Each carrying handle of a 41 kg outdoor robot is a bent Ø8 stainless rod whose two upright ends, 88 mm apart, stand on the painted deck. Give each end a foot that ties it down.

The deck has a closed M5 thread 15 mm outboard of each rod centre, in line with the handle. Inboard of the handle a lid's edge runs 10 mm from the rod's centre line, so nothing may pass it. The grip is 38 mm above the deck.

One handle must bear 400 N upward. It also serves as an anchor for a safety rope that pulls level with 200 N, forwards or sideways. Rain, washing water and bare hands all reach it. There are two handles to a robot, so we need 1,200 feet a year.

Since the rod is stainless, the foot is too: 304 sheet, 3 mm thick, welds to it and needs no paint where hands and ropes rub. It is a flat blank, laser cut and tumbled to take off the edges.

The shape is a teardrop. A 9 mm radius surrounds the 8.2 mm rod hole and stays 1 mm clear of the lid. A 7 mm radius surrounds the 5.5 mm screw hole, and tangents join the two.

A lift puts 200 N on each foot, 15 mm from its screw. The welded rod resists tipping, so about half the moment, 1.5 N m, reaches the screw. Across the hole 8.5 × 3 mm remains, giving roughly 118 MPa against a yield near 210. A sideways rope pull of 100 N a foot at 38 mm tips it with 3.8 N m. Over the 7 mm edge beside the screw that is about 540 N, little for an M5.

The model, in build123d:

```python
"""Handle foot."""

from math import asin, cos, sin
from build123d import *

CLEAR = {3: 3.4, 4: 4.5, 5: 5.5, 6: 6.6, 8: 9}
HANDLE_D = 8
HANDLE_FOOT_T, HANDLE_SCREW_OUT = 3, 15


def outline(corners, plane=Plane.XY):
    """A polygon; a third number rounds that corner."""
    with BuildSketch(plane) as sketch:
        with BuildLine():
            Polyline(*[c[:2] for c in corners], close=True)
        make_face()
        for u, v, radius in (c for c in corners if len(c) > 2):
            fillet(sketch.vertices().sort_by_distance((u, v, 0))[0], radius)
    return sketch.sketch


big, small = 9, 7
lean = asin((big - small) / HANDLE_SCREW_OUT)
with BuildPart() as foot:
    with BuildSketch():
        Circle(big)
        with Locations((HANDLE_SCREW_OUT, 0)):
            Circle(small)
        add(outline([(x + r * sin(lean), e * r * cos(lean)) for x, r, e in ((0, big, -1), (HANDLE_SCREW_OUT, small, -1), (HANDLE_SCREW_OUT, small, 1), (0, big, 1))]))
        Circle(HANDLE_D / 2 + 0.1, mode=Mode.SUBTRACT)
        with Locations((HANDLE_SCREW_OUT, 0)):
            Circle(CLEAR[5] / 2, mode=Mode.SUBTRACT)
    extrude(amount=HANDLE_FOOT_T)

result = foot.part
```
